A spring cylinder helps a robot's arm carry its weight. A rod is pulled out of the barrel and compresses the spring against the barrel's lower end. This part is that end.

All positions are from the barrel's end face.
- Barrel: 121 mm outside, bored 116 mm for the last 19 mm, with six 8.4 mm holes round it, 9 mm inside.
- Spring: 107 mm outside, 10 mm wire, standing 18 mm inside. It must stay central and not scrape.
- Rod: 28 mm. It runs in a bush of 32 mm outside diameter and 40 mm length, behind a wiper 38 mm in diameter and 7 mm wide.
- A collar on the rod, 48 mm in diameter, comes as close as 33 mm outside while the cylinder is on the robot. Off the robot it rests on the outer end of this part and keeps the spring captive, with about 1.05 kN.
- Spring force up to 2.8 kN, pushing outward at every arm movement.
- Outdoor-like wet and dust; 200 a year.

The spring pushes this part out of the barrel, so the joint has to hold 2.8 kN. Six M8 screws go in radially through the barrel's holes. Each carries 470 N in shear, about 13 MPa. Their taps are 17 mm deep in an 18 mm long spigot of 115.9 mm diameter.

Inside, an 84 mm pilot, 15 mm high, enters the spring's 87 mm bore and keeps it central. The spring stands on the shoulder round it.

Outside, a 6 mm rim of 121 mm sets the depth against the barrel. A nose of 56 mm diameter gives the bush its length without taking stroke from the spring, and ends 30 mm out, 3 mm short of the collar. The bore is 32 mm for the bush and opens to 38 mm for the wiper in the last 7 mm.

Everything is round about one axis, so it is turned from S355 bar, then tapped and painted.

The part in build123d (millimetres):

```python
"""Balancer end. z = 0 is the pilot's inner end and +z points out of the barrel, whose end face lies at z = 33."""

import math
from collections import namedtuple
from build123d import *

X = Vector(1, 0, 0)
Z = Vector(0, 0, 1)
PITCH = {3: 0.5, 4: 0.7, 5: 0.8, 6: 1, 8: 1.25, 10: 1.5, 12: 1.75, 16: 2, 18: 1.5, 20: 2.5}  # ISO 261 coarse, but M18 fine
LEAD_IN = 0.8
DRILLED = 26  # turned pieces are drilled up to this diameter, and bored beyond it
Drilling = namedtuple("Drilling", "at out d depth kind", defaults=["drill"])
Turned = namedtuple("Turned", "outside inside holes ground nose", defaults=[(), (), (), ()])


def facing(at, out):
    out = Vector(out)
    return Location(Plane(at, x_dir=X if abs(out.Z) > 0.999 else Z.cross(out), z_dir=out))


def polar(r, angle):
    return r * math.cos(math.radians(angle)), r * math.sin(math.radians(angle))


def circle(d, count, first=0):
    return [polar(d / 2, first + 360 * k / count) for k in range(count)]


SEAL = 7
BARREL_D = 121
BARREL_SEAT = 116
END_SPIGOT = 18
END_NOSE = 30
SPRING_PILOT = 84
END_PILOT = 15
BALANCER_END = Turned([(SPRING_PILOT, END_PILOT), (BARREL_SEAT - 0.1, END_SPIGOT), (BARREL_D, 6), (56, END_NOSE - 6)], [(32, END_PILOT + END_SPIGOT + END_NOSE - SEAL), (38, SEAL)],
                      [Drilling(Vector(u, v, END_PILOT + END_SPIGOT / 2), Vector(u, v).normalized(), 8, 17, "tap") for u, v in circle(BARREL_SEAT, 6)])


def cutter(at, out, points):
    return facing(at, out) * Solid.revolve(Plane.XZ * Face(Wire.make_polygon(list(dict.fromkeys([(0, points[0][1]), *points, (0, points[-1][1])])))), 360, Axis.Z)


def drilled_depth(hole):
    return hole.depth + 2 * PITCH[hole.d] if hole.kind == "tap" else hole.depth


def drill(holes):
    tools = []
    for h in holes:
        points = [(h.d / 2, 0), (h.d / 2, -h.depth)]
        if h.kind == "tap":
            points += [((h.d - PITCH[h.d]) / 2, z) for z in (-h.depth, -drilled_depth(h))]
        elif h.kind in ("ream", "blind"):
            points.append((0, -h.depth - 0.3 * h.d))
        tools.append(cutter(h.at, h.out, points))
    if tools:
        add(tools, mode=Mode.SUBTRACT)


def stepped(steps, inside=False, nose=()):
    """The (radius, z) points of a row of steps, each proud corner chamfered."""
    points, z, sign = [], 0, -1 if inside else 1
    for k, (d, length) in enumerate(steps):
        drops = [sign * (d - steps[j][0]) / 2 if 0 <= j < len(steps) else 9 for j in (k - 1, k + 1)]
        first, last = (LEAD_IN if drop > 1.5 and d > DRILLED * inside else 0 for drop in drops)
        points += [(d / 2 - sign * first, z), (d / 2, z + first), (d / 2, z + length - last), (d / 2 - sign * last, z + length)]
        z += length
    if nose:
        points[-2:] = [(d / 2, z - nose[1]), (d / 2 - nose[0], z)]
    return list(dict.fromkeys(points))


def turn(piece):
    outside = stepped(piece.outside, nose=piece.nose)
    inside = stepped(piece.inside, True) or [(0, 0), (0, outside[-1][1])]
    revolve(Plane.XZ * Face(Wire.make_polygon(outside + inside[::-1])), Axis.Z)
    drill(piece.holes)


with BuildPart() as part:
    turn(BALANCER_END)

result = part.part
```
